- Service cover for an opening in the side of a robot's pedestal, through which a fitter reaches a circuit board and a drive.
- Datum: the middle of the opening.
- Opening: 150 wide, 170 high, corners rounded to 10 mm, in a flat steel wall.
- The wall has four M4 threads at 164 × 184 mm.
- A foam frame lies between, 3 mm thick as cut and 2 mm when squeezed, the same size outside as the cover.
- A welded rib stands out of the wall 97 mm to one side of the middle.
- The pedestal is purged with air at 50 Pa or more, and must reach IP65.
- Opened a few times a year; paint mist outside.
- Make 40 a year.

Air pressure hardly loads this cover: 50 Pa on 150 × 170 mm is 1.3 N. Squeezing the foam evenly is the real task, so the plate must be stiff between screws that stand up to 184 mm apart. I use 3.04 mm S235, laser-cut flat.

It measures 180 × 200 mm, which gives the foam a 15 mm wide frame all round the opening and leaves 7 mm to the rib. Corners are rounded to 6 mm.

The four 4.5 mm holes sit 8 mm in from the edges. Between them and the opening's rounded corners nearly 12 mm of foam still seals. The threads run right through the wall, so the screws go in with sealant.

Four screws make a quick job for the fitter. They are also the weak spot: if the long sides bow, the seal suffers first halfway between two screws. A spray test has to show that it holds.

The model, in FreeCAD:

```python
"""Hatch."""

import FreeCAD as App
import Part
from FreeCAD import Vector

T3 = 3.04
CLEAR = {3: 3.4, 4: 4.5, 5: 5.5, 6: 6.6, 8: 9.0, 10: 11.0, 12: 13.5, 16: 17.5}
DOWN = Vector(0, 0, -1)


def grid_of(dx, dy, about=(0, 0)):
    return [(about[0] + i * dx / 2, about[1] + j * dy / 2) for i in (1, -1) for j in (1, -1)]


HATCH = (180, 200, 6)
HATCH_SCREWS = grid_of(164, 184)

w, h, r = HATCH
part = Part.makeBox(w, h, T3, Vector(-w / 2, -h / 2, 0))
part = part.makeFillet(r, [e for e in part.Edges if e.BoundBox.ZLength > T3 / 2])

holes = [Part.makeCylinder(CLEAR[4] / 2, T3, Vector(x, y, T3), DOWN) for x, y in HATCH_SCREWS]

result = part.cut(holes)
Part.show(result)
```
